A robot joint is locked by a sliding pin that blocks a spinning three-armed star. Heights are from the housing's face, on the pin's axis.

The pin slides in a hardened bush, whose top is at −0.3 and whose 4.00 bore guides from −10.3 to −0.6. A spring of Ø3.6 pushes from below; its top is at −10.3 with the joint free and −8.3 with it locked. From above, a solenoid's 2 mm rod pushes down, its end at 8.0 when free and 10.0 when locked.

The star lies between 2.2 and 3.7, and its arms end 1.75 mm short of the pin's axis. Free, the pin must clear them by at least 0.5 mm. Locked, it must catch them by at least 1 mm of their thickness. The blow is about 1,400 N, and it must not knock the pin back down. The pin runs dry. 18,000 a year.

The pin must pass beside the arms when free and stand in their way when locked, so it has three diameters. A 2.5 mm stem passes the arm tips with 0.5 mm to spare. Below it, a 7 mm collar reaches 1.75 mm in past the tips. The shank slides in the bush.

The collar is 1.3 mm high. With the joint free it lies 0.7 mm under the star; 2 mm of travel brings all of it between the arms. Its top edge is left square, because a chamfer would let an arm press it down.

The shank is Ø3.96 and 10.5 mm long, with 7.4 mm still guided when locked. The blow acts about 3.45 mm above the guiding bore: 1,400 × 3.45 / 6.1 mm³ = 790 MPa at the surface. So I use 16MnCr5, case-hardened: a hard skin for stress and wear, over a tough core. The pin is turned in collets, and the shank is ground after hardening.

CAD program (FreeCAD, mm):

```python
"""Brake pin. z = 0 under the collar. The spring lifts the collar between the star's arms; the solenoid's rod pushes the stem down.
The collar's top edge is square, so that an arm cannot knock it back."""

import math

import FreeCAD as App
import Part
from FreeCAD import Vector

SLIP = 0.02
CLIP_AT = 0.4
CLIP_T = 1
LINING_T = 0.8
STAR_AT = CLIP_AT + CLIP_T + LINING_T
BRAKE_D, BRAKE_COLLAR, BRAKE_STEM, BRAKE_TOP = 4, 7, 2.5, 8
BRAKE_SHANK = 10.5
BRAKE_TRAVEL = 2
BRAKE_CLEAR = 0.7
BRAKE_AT, COLLAR_H = STAR_AT - BRAKE_TRAVEL, BRAKE_TRAVEL - BRAKE_CLEAR  # under the collar, with the brake released

SHANK_CHAMFER, STEM_CHAMFER, STEM_FILLET = 0.3, 0.2, 0.4


shank, stem, top = BRAKE_D / 2 - SLIP, BRAKE_STEM / 2, BRAKE_TOP - BRAKE_AT

# half profile in the XZ plane: the fillet at the foot of the stem, then the rest of the outline around to it
fillet_start = Vector(stem + STEM_FILLET, 0, COLLAR_H)
fillet_end = Vector(stem, 0, COLLAR_H + STEM_FILLET)
inset = STEM_FILLET * (1 - math.sqrt(0.5))
fillet = Part.Arc(fillet_start, Vector(stem + inset, 0, COLLAR_H + inset), fillet_end).toShape()
outline = Part.makePolygon([
    fillet_end,
    Vector(stem, 0, top - STEM_CHAMFER),
    Vector(stem - STEM_CHAMFER, 0, top),
    Vector(0, 0, top),
    Vector(0, 0, -BRAKE_SHANK),
    Vector(shank - SHANK_CHAMFER, 0, -BRAKE_SHANK),
    Vector(shank, 0, -BRAKE_SHANK + SHANK_CHAMFER),
    Vector(shank, 0, 0),
    Vector(BRAKE_COLLAR / 2, 0, 0),
    Vector(BRAKE_COLLAR / 2, 0, COLLAR_H),
    fillet_start,
])
profile = Part.Face(Part.Wire([fillet] + outline.Edges))
pin = profile.revolve(Vector(0, 0, 0), Vector(0, 0, 1), 360)

result = pin
Part.show(result)
```
